We need the floor contact of a cart's floor lock. It is carried by a steel disc and replaced together with it. Heights are from the disc's flat underside.

1. Disc: 70 mm in diameter and 4 mm thick. Its middle is pressed up by 2 mm, 34 mm across at the top and 38 mm at the base, with a matching hollow below.
2. The contact must grip dry concrete; we count on a friction of 0.6. It must stay on the disc under 360 N sideways.
3. Steady load is 590 N, spread on vinyl floors to 0.2 MPa at most. Someone on the pedal raises the load to 1,290 N for a short time.
4. A screw is withdrawn sideways over the rim. The lowest point of its head passes at 7.4 mm.
5. The disc's upper face must stay bare within 55 mm of diameter.
6. Floors are indoors and mopped. 20,000 a year.

Grip calls for rubber, and the side load calls for a bond. Natural rubber is compression moulded onto the primed disc and bonds to it as it cures. Ordinary black rubber stains vinyl where it stands, so the compound must be a non-staining one.

The sole is 5 mm thick under the disc and also fills the hollow. It touches the floor over a 70 mm circle, so 590 N gives 0.15 MPa.

The rubber also wraps the rim, with a lip over the upper face that reaches in to 59 mm across. The lip holds the pad mechanically if the bond starts to peel at the edge. It is 3 mm high, so its top, 7 mm above the disc's underside, stays just under the screw's path.

The widest line, 79 mm across, lies 7 mm above the sole and is the mould's parting. The sides taper from there both ways, down to 72 mm at the sole, so the pad leaves both halves of the mould.

The part in CadQuery (millimetres):

```python
"""Pad. A sole under the disc, and a lip over its rim. Z = 0 is the floor; the disc's flat underside lies at DISC_Z."""

import cadquery as cq

PAD_D, PAD_H, PAD_SOLE_D, PAD_LIP_D, PAD_PARTING, PAD_R, PAD_DRAFT = 79, 12, 72, 59, 7, 3.5, 0.5
DISC_D, DISC_T, DISC_Z = 70, 4, 5
BOSS_D, BOSS_H = 34, 2  # the disc's middle, pressed up


def disc_face(z):
    """Half of a face of the foot disc at height z, from the rim inward and over the boss."""
    return [(DISC_D / 2, z), (BOSS_D / 2 + BOSS_H, z), (BOSS_D / 2, z + BOSS_H), (0, z + BOSS_H)]


rim, lip, deck = PAD_D / 2, PAD_LIP_D / 2, DISC_Z + DISC_T

result = (
    cq.Workplane("XZ")
    .polyline([(0, 0), (PAD_SOLE_D / 2, 0), (rim, PAD_PARTING), (rim - PAD_DRAFT, PAD_H),
               (lip + PAD_DRAFT, PAD_H), (lip, deck), (DISC_D / 2, deck), *disc_face(DISC_Z)])
    .close()
    .revolve(360, (0, 0, 0), (0, 1, 0))
)
result = result.faces("<Z").edges().fillet(1.5)
result = result.faces(">Z").edges(cq.selectors.RadiusNthSelector(-1)).fillet(PAD_R)
result = result.faces(">Z").edges(cq.selectors.RadiusNthSelector(0)).fillet(1.5)
```
